A motor's run capacitor has to lie alongside the terminal box, held only by the stud at its end.

Datum: motor's top pad on its centreline, at the plane of the can's end face; x right, y towards the fan, z up.

- Capacitor: 45 mm diameter, 110 mm long, 170 g. Its axis is at x = −63.5, z = 17. The can points to −y; its M8 stud, 12 mm long, points to +y and takes a serrated washer, 0.8 mm thick, and a nut, 6.8 mm high. The can is aluminium and its cable has no earth wire, so it is earthed through the bracket.
- Pad: M4 threads, 10 mm deep, at (−28, 19) and (−12, 19).
- The terminal box fills the pad up to y = −4.
- The motor hums at 100 Hz, and the whole machine is carried about; allow twice the can's weight.
- Indoors, 10 to 40 °C.
- 1,000 a year.

The can hangs from one end, so this bracket has to be stiff more than strong. Twice its weight, 3.3 N at 55 mm, twists the arm with 183 Nmm. In a 24 × 4 mm strip that is only about 1.6 MPa. I still take 4 mm steel, because 2 mm would be eight times softer and the can could shake with the motor's hum.

One laser-cut blank of S355 with a single bend does it, painted afterwards. Paint alone would cut off the can's earth, so the stud's nut and both M4 screws get serrated washers, which bite through it. The foot is 32 mm wide and reaches 26 mm back, away from the terminal box. Its two 4.5 mm holes match the pad's threads.

The upright rises 34 mm, and its front face is the plane the can seats on. An arm 24 mm high runs out sideways from its upper part, with a 9 mm hole for the stud. The arm's lower edge stays 10 mm above the pad's level. The 12 mm stud leaves 8 mm behind the sheet, of which the serrated washer and nut take 7.6 mm. The arm's free corners are rounded to 5 mm.

The part in FreeCAD (millimetres):

```python
"""Capacitor bracket."""

import math

import FreeCAD as App
import Part
from FreeCAD import Vector

CLEAR = {3: 3.4, 4: 4.5, 5: 5.5, 8: 9}
BOX_Z = 117.5
CAN_X = -63.5
CAN_Z = 134.5
BRACKET_T, BRACKET_FOOT, WING_H, WING_TOP, BRACKET_HOLES = 4, 26, 24, 17, [(-28, 19), (-12, 19)]


def holes(places, d, z, depth):
    """Cylinders that go down from z, to be cut away."""
    return [Part.makeCylinder(d / 2, depth, Vector(x, y, z - depth)) for x, y in places]


def folded(foot, height, thickness, radius, left, right):
    """Bent sheet, from its outside sizes and its inside radius."""
    bend = radius + thickness  # outside radius, and both coordinates of the bend's centre

    def point(y, z):
        return Vector(left, y, z)

    def arc(start, r, end):
        mid = bend - r * math.sqrt(0.5)
        return Part.Arc(start, point(mid, mid), end).toShape()

    def line(start, end):
        return Part.LineSegment(start, end).toShape()

    profile = Part.Wire([
        line(point(foot, 0), point(bend, 0)),
        arc(point(bend, 0), bend, point(0, bend)),
        line(point(0, bend), point(0, height)),
        line(point(0, height), point(thickness, height)),
        line(point(thickness, height), point(thickness, bend)),
        arc(point(thickness, bend), radius, point(bend, thickness)),
        line(point(bend, thickness), point(foot, thickness)),
        line(point(foot, thickness), point(foot, 0)),
    ])
    return Part.Face(profile).extrude(Vector(right - left, 0, 0))


BRACKET_X = (CAN_X - 12, -36, -4)  # end of the arm, and both edges of the foot
STUD_H = CAN_Z - BOX_Z


def bracket_wing():
    end = BRACKET_X[0]
    wing = Part.makeBox(BRACKET_X[1] - end, BRACKET_T, WING_H, Vector(end, 0, STUD_H + WING_TOP - WING_H))
    corners = [
        e for e in wing.Edges
        if abs(e.CenterOfMass.x - end) < 1e-3 and abs(e.CenterOfMass.y - BRACKET_T / 2) < 1e-3
    ]
    wing = wing.makeFillet(5, corners)
    return wing.cut(Part.makeCylinder(CLEAR[8] / 2, BRACKET_T, Vector(CAN_X, 0, STUD_H), Vector(0, 1, 0)))


_, left, right = BRACKET_X
top = STUD_H + WING_TOP
bracket = folded(BRACKET_FOOT, top, BRACKET_T, BRACKET_T, left, right)
bracket = bracket.fuse(bracket_wing()).removeSplitter()
bracket = bracket.cut(holes(BRACKET_HOLES, CLEAR[4], BRACKET_T, BRACKET_T))

result = bracket
Part.show(result)
```
